Under the tail plate of a drone hang a telemetry radio and, below it, a landing camera, both held by this part. From the pattern's centre, y aft, the tail plate has four 3.4 mm holes at (±22, ±20.5); the radio, 32 × 51 × 12 mm and drawing 4 W, is fixed flat against the plate's underside between them with thin double-sided tape. The camera board, 52 × 51 mm with four 3.2 mm holes in the same pattern, hangs on 3 mm spacers; a socket 14 mm wide, 8 mm long and 5 mm high stands on its top at the middle of the front edge, and its lens reaches 18 mm below the board. The ground is 52 mm under the tail plate, and the lens should clear it by at least 12 mm. The camera weighs 27 g, landings reach 3 g, and 20 pieces a year are needed.

Height is what counts here, because every millimetre in the stack brings the lens nearer to the ground. The part is a 3 mm plate, 54 × 51 mm, with four posts 12.5 mm high, which take the pull of the long screws. Posts only as high as the radio, 12 mm, would leave no room for its tape or for tolerances, and the screws would squeeze the radio. The other 0.5 mm is 0.2 mm for the tape and 0.3 mm of play.

Below the tail plate the stack is 12.5 mm of post, 3 mm of plate, the 3 mm spacer, the 1.6 mm board and the 18 mm lens, 38.1 mm in all. That leaves 13.9 mm to the ground, more than the 12 mm needed.

The camera's socket is 5 mm high and would foul the plate above a 3 mm spacer. A notch 16 mm wide and 9 mm deep in the front edge lets it stand through, which saves a taller spacer.

The posts are 8 mm across with 3.4 mm holes and leave 36 mm between them for the 32 mm radio. ASA carries the 0.8 N of a hard landing easily, and the part prints flat, posts up, without support. PLA would do so too, but it softens near 60 °C, and the radio lies only 0.3 mm above the plate. When the radio sends without pause, about 3 of its 4 W stay as heat; in still air, at 10 W/m²K, its 53 cm² of surface shed them only when some 57 K warmer than the air. The part is therefore printed in ASA, which softens near 100 °C; in air at 35 °C the radio would reach some 92 °C. ASA warps more than PLA as it cools, so it is printed on a hot bed in a closed printer.

The model, in build123d:

```python
"""Camera mount, printed in ASA to stand the radio's heat. A plate on four posts: the radio has its room above it, the landing camera hangs under it."""

from build123d import *

M3_CLEAR = 3.4
PLATE_CORNER = 3
RADIO = (32, 51, 12)
RADIO_PLAY = 0.5  # on the radio's height: 0.2 for its tape and 0.3 free, so that the screws don't squeeze it
CAMERA = (52, 51)
CAMERA_SOCKET = (14, 8, 5)
CAMERA_BOLTS = [(x, y) for y in (-20.5, 20.5) for x in (22, -22)]
CAMERA_MOUNT_T, CAMERA_POST_D = 3, 8
UP = (Align.CENTER, Align.CENTER, Align.MIN)

with BuildPart() as mount:
    with BuildSketch():
        RectangleRounded(CAMERA[0] + 2, CAMERA[1], PLATE_CORNER)
        with Locations((0, -CAMERA[1] / 2)):  # the camera's socket stands in this notch, which keeps the lens high
            Rectangle(CAMERA_SOCKET[0] + 2, 2 * CAMERA_SOCKET[1] + 2, mode=Mode.SUBTRACT)
    extrude(amount=-CAMERA_MOUNT_T)
    with Locations(*CAMERA_BOLTS):
        Cylinder(CAMERA_POST_D / 2, RADIO[2] + RADIO_PLAY, align=UP)
        Hole(M3_CLEAR / 2)

result = mount.part
```
